Heights h run from the motor sleeve's end face toward the cap; radii from the shaft axis.

- Job: close a robot joint's motor at the rear, hold the shaft's rear bearing and the brake, and take up heat.
- Housing: bore 73 in a recess 106 across; four M3 threads on a 96 circle, at 45° and every 90°.
- Bearing 25 x 37 x 7 at h 0 to 7; a wave spring 1 high pushes it from behind.
- Turning below: clutch 40 across up to h -3.5, its spring and circlip 36 across up to -1, star wheel 68 across up to -5.5.
- Brake at radius 31, 180°: pressed bush 8 across, 5 long under its flange, flange seat at h 0.5; solenoid M10 x 0.75, seated at h 5. Side load 112 N.
- Heat block on h 5: two M3, 9 apart, radius 31, 270°.
- Wires pass at 0°, 26 wide, from radius 39 outward.
- Encoder ring above h 11.
- 24,000 a year.

The bearing must run true to the housing. Bearing bore and 72.9 mm spigot open to the same side, so they can be turned in one holding. 6061 is light, turns well and conducts the block's heat.

The disc is 105 mm across and 5 mm thick. The spigot reaches 4.5 mm further down, which gives 9.5 mm of metal where it is needed: a full 5 mm seat for the brake bush, and depth for the heat block's threads. Inside it, a 42 mm recess clears the clutch by at least 1 mm.

A hub with a 2 mm wall rises round the bearing and ends in a lip, against which the wave spring pushes. It stops at h 9.5, under the encoder ring.

Milling adds the wire notch; four 3.4 mm holes take the spacers' studs. The thinnest spot is 0.96 mm, between the rim of the brake bush's flange seat and the spigot's root. Beside the bush itself the spigot keeps 1.45 mm, and 1.05 mm at its chamfer.

The part in build123d (millimetres):

```python
"""Large rear plate. z runs toward the cap; the sleeve's end face, h 0, lies at z = 5."""

import math
from types import SimpleNamespace as Sizes
from build123d import *

LEAD = 0.5  # lead-in chamfer
PLATE_PLAY = 0.05
PITCH = {3: 0.5, 4: 0.7, 5: 0.8, 6: 1, 8: 1.25}
CORE = {3: 2.5, 4: 3.3, 5: 4.2, 6: 5, 8: 6.8}
CLEAR = {3: 3.4, 4: 4.5, 5: 5.5, 6: 6.6, 8: 9}
POINT = 118
LARGE = Sizes(
    name="Large", r=58, wall=4, nose=-66, blend=0.55, rim_z=33, rim_slant=24,
    cap_top=65, cap_tilt=8, cap_edge=12, cap_dome=450, post_angles=(45, 135, 225, 315), cap_posts=(25, 15, 15, 25),
    # All that follows lies inside the housing
    gear_r=52, gear_seat=-37, bulkhead=10, brim=2, gear_face=-61, gear_screw=(4, 35), gear_circle=48, gear_angles=range(0, 360, 30), dowel=(4, 12),
    ring_r=40, ring_face=-62, teeth_r=32, race_z=-47, race=2.5, seal=(4, 4), flex_end=-59, flex_wall=0.5, cam=(-58, -50), cam_seat=13.5, cam_stop=-48,
    out_screw=(4, 12), out_circle=35.5, out_angles=range(15, 360, 30), out_dowel=0, out_seat=-67, out_floor=-72.15, shield_r=43, shaft_seal=(16, 21, 4),
    bearing=("6805", 12.5, 14.4, 18.5, 7), tube_bearing=("6803", 8.5, 9.95, 13, 5), front_bearing=-67, shaft_bore=9.5, rotor_seat=15, star_seat=14, flats=13.2, code_seat=10.5,
    stator_r=38, stack=(-30, -8), winding=4, air_gap=23.5, rear_bore=36.5, spigot_r=36.5, sleeve_r=42.5, post_circle=48, rib_end=72,
    star_r=34, star_root=(24, 10), lining_r=20, pin_circle=31, brake_angle=180, code_r=17, reader_r=13.5, pole=1.5, tube=(9, 7.5), mouth=5, arm_w=8, plate_r=52.5, notch=(39, 26),
    disc=(0.6, 1.65, 1), clip=(1.5, 0.7, 3.2), wave=(0.4, 5),  # disc spring: thick, free, fitted; circlip: thick, groove depth, wide; wave spring: thick, waves
    peak=150, rated=125, motor="76 x 22, potted, 48 V, 1.65 Nm rated, 2.1 Nm peak", gear="size 25, 140 Nm average, 369 Nm momentary", grams=dict(stator=430, rotor=135))
SLEEVE_TOP = 5
PLATE_TOP = 10
SPIGOT = 4.5
CLUTCH_ROOM = 3
PRELOAD_T = 1
HUB_WALL = 2
HUB_LIP = 1.5
CODE_Z = 17
MOTOR_PLUG_Y = -31
HEAT_SCREW = 4.5
HEAT_THREAD = 5.5
PIN_FLOOR = 6.5
GUIDE_D = 8
GUIDE_FLANGE = (9, 1)
SOLENOID_THREAD = (10, 0.75)
SOLENOID_NOSE = 3


def polar(r, angle):
    return r * math.cos(math.radians(angle)), r * math.sin(math.radians(angle))


def chamfered(corners):
    """The points of an outline whose corners (r, z, size) are chamfered."""
    points = []
    for before, here, after in zip(corners[-1:] + corners[:-1], corners, corners[1:] + corners[:1]):
        for other in (before, after) if len(here) > 2 else ():
            share = here[2] / math.dist(here[:2], other[:2])
            points.append(tuple(a + (b - a) * share for a, b in zip(here[:2], other[:2])))
        if len(here) == 2:
            points.append(here)
    return points


def section(corners):
    """Half the section of a round piece, from corners (r, z)."""
    return Face(Wire.make_polygon([(r, 0, z) for r, z in chamfered(corners)]))


def turned(corners):
    return Solid.revolve(section(corners), 360, Axis.Z)


def rounded(corners, plane=Plane.XY):
    """A flat outline whose corners (x, y, radius) are rounded."""
    face = Face(Wire.make_polygon([c[:2] for c in corners]))
    for x, y, radius in (c for c in corners if len(c) > 2):
        face = face.fillet_2d(radius, [face.vertices().sort_by_distance((x, y, 0))[0]])
    return plane * (face if face.normal_at().Z > 0 else -face)


def drill_depth(d, thread):
    return round(thread + 2.5 * PITCH[d], 1)


def tapped(d, thread):
    """A blind thread along -z, with the core hole under it."""
    r, depth = CORE[d] / 2, drill_depth(d, thread)
    return turned([(0, 0), (d / 2, 0), (d / 2, -thread), (r, -thread), (r, -depth), (0, -depth - r / math.tan(math.radians(POINT / 2)))])


def around(r, angles, z=0, flip=False):
    """Places on a circle; flipped ones look down."""
    return [Pos(*polar(r, a), z) * Rot(180 * flip, 0, 0) for a in angles]


def rear_plate_profile(j):
    _, _, _, outer, width = j.bearing
    low, floor, clutch, spigot = SLEEVE_TOP - SPIGOT, SLEEVE_TOP + width + PRELOAD_T, j.lining_r + 1, j.spigot_r - PLATE_PLAY
    return [(outer, CLUTCH_ROOM, LEAD), (clutch, CLUTCH_ROOM), (clutch, low), (spigot, low, 0.4), (spigot, SLEEVE_TOP), (j.plate_r, SLEEVE_TOP, LEAD), (j.plate_r, PLATE_TOP, LEAD),
            (outer + HUB_WALL, PLATE_TOP), (outer + HUB_WALL, floor + HUB_LIP, LEAD), (outer - 1.5, floor + HUB_LIP), (outer - 1.5, floor), (outer, floor)]


def wire_notch(j):
    """The way for the wires past the plate, at 0 degrees."""
    start, width = j.notch
    return rounded([(start, -width / 2, 3.5), (j.r, -width / 2), (j.r, width / 2), (start, width / 2, 3.5)])


GUIDE_SEAT = PIN_FLOOR - GUIDE_FLANGE[1]


def heat_block_screws():
    return [(side * HEAT_SCREW, MOTOR_PLUG_Y) for side in (-1, 1)]


j = LARGE

d, pitch = SOLENOID_THREAD
core, thread = (d - pitch) / 2, PLATE_TOP - SOLENOID_NOSE - 0.3
with BuildPart() as part:
    revolve(section(rear_plate_profile(j)), Axis.Z)
    extrude(wire_notch(j), amount=CODE_Z, mode=Mode.SUBTRACT)
    with Locations(around(j.post_circle, j.post_angles, PLATE_TOP)):
        Hole(CLEAR[3] / 2)
    with Locations(around(j.pin_circle, [j.brake_angle])):
        add(turned([(0, 0), (GUIDE_D / 2, 0), (GUIDE_D / 2, GUIDE_SEAT), (core, GUIDE_SEAT), (core, thread), (d / 2, thread), (d / 2, PLATE_TOP), (0, PLATE_TOP)]), mode=Mode.SUBTRACT)
    if j is LARGE:
        add([Pos(x, y, PLATE_TOP) * tapped(3, HEAT_THREAD) for x, y in heat_block_screws()], mode=Mode.SUBTRACT)

result = part.part
```
